In an actuator's greased gear case, this wheel takes the drive from the motor pinion at a 4:1 reduction. The pinion has 12 teeth of module 0.7, shifted by +0.3, is 10 mm wide, and turns at 2,400 rpm on an axis 21 mm away. The wheel sits on a shaft seat 10.03 mm in diameter and 8 mm long, against a 16.6 mm shoulder. It passes up to 1.2 N m to that shaft, in both directions. The actuator runs a quarter of the time, and 4,000 wheels are needed a year.

Four to one from 12 teeth gives 48 teeth. The pinion is shifted by +0.3, so the wheel is shifted by -0.3 and the centres stay at 21 mm. That makes the wheel 34.6 mm over its tips.

It fills the 8 mm seat, and the wider pinion still covers it when the shaft floats. The tooth force is 1,200 / 16.8 = 71 N, which is light. The material, 16MnCr5, is chosen for wear: the blank is turned, hobbed and case-hardened.

The bore is a plain 10 mm, pressed on with 0.03 mm of interference. At a friction of 0.1 that grips with about 30 N m, so a key would only weaken a small shaft. Chamfers of 0.5 mm lead the bore onto its seat.

The model, in CadQuery:

```python
"""First wheel."""

from math import acos, cos, degrees, pi, radians, sin, tan
import cadquery as cq


def polar(radius, angle, centre=(0, 0)):
    return centre[0] + radius * cos(radians(angle)), centre[1] + radius * sin(radians(angle))


def tip_diameter(module, teeth, shift):
    return module * (teeth + 2 + 2 * shift)


LEAD_IN = 0.5
STAGE_1 = (0.7, 12, 48)
SHIFT, BACKLASH = 0.3, 0.05
FIRST_WHEEL_W = 8
FIRST_WHEEL_BORE = 10
TIP_CHAMFER = 0.3
ALLOWANCE = 0.2  # on the radius of the turned blank, outside the tooth tips


def gear_outline(module, teeth, shift, backlash):
    """Involute teeth of 20 degrees, the first on +x."""
    pitch_r, pressure = module * teeth / 2, radians(20)
    base_r, tip_r = pitch_r * cos(pressure), tip_diameter(module, teeth, shift) / 2
    root_r, fillet_r = tip_r - 2.25 * module, 0.25 * module
    thickness = module * (pi / 2 + 2 * shift * tan(pressure)) - backlash

    def half_angle(r):
        roll = acos(min(base_r / r, 1))
        return degrees(thickness / (2 * pitch_r) + tan(pressure) - pressure - tan(roll) + roll)

    foot_r = root_r + fillet_r
    flank = [(r, half_angle(r)) for r in (foot_r + (tip_r - foot_r) * k / 4 for k in range(5))]
    toe = flank[0][1] + degrees(fillet_r / root_r)
    blend = (root_r + 0.3 * fillet_r, flank[0][1] + 0.3 * degrees(fillet_r / root_r))
    side = [(root_r, toe), blend, *flank]

    outline = cq.Workplane("XY").moveTo(*polar(root_r, -toe))
    for k in range(teeth):
        middle = 360 * k / teeth
        rising = [polar(r, middle - a) for r, a in side]
        falling = [polar(r, middle + a) for r, a in reversed(side)]
        outline = (
            outline
            .spline(rising[1:], includeCurrent=True)
            .threePointArc(polar(tip_r, middle), falling[0])
            .spline(falling[1:], includeCurrent=True)
            .threePointArc(
                polar(root_r, middle + 180 / teeth),
                polar(root_r, middle + 360 / teeth - toe),
            )
        )
    return outline.close()


def wheel_of(stage):
    return stage[0], stage[2], -SHIFT


FIRST_WHEEL = wheel_of(STAGE_1)

# Turned blank, chamfered at the rim and the bore
blank = (
    cq.Workplane("XY")
    .circle(tip_diameter(*FIRST_WHEEL) / 2 + ALLOWANCE)
    .extrude(FIRST_WHEEL_W)
    .edges("%CIRCLE")
    .chamfer(TIP_CHAMFER + ALLOWANCE)
    .faces(">Z")
    .workplane(origin=(0, 0, FIRST_WHEEL_W))
    .hole(FIRST_WHEEL_BORE)
    .edges("%CIRCLE")
    .edges(cq.selectors.RadiusNthSelector(0))
    .chamfer(LEAD_IN)
)

teeth = gear_outline(*FIRST_WHEEL, BACKLASH).extrude(FIRST_WHEEL_W)

result = teeth.intersect(blank, clean=True)
```
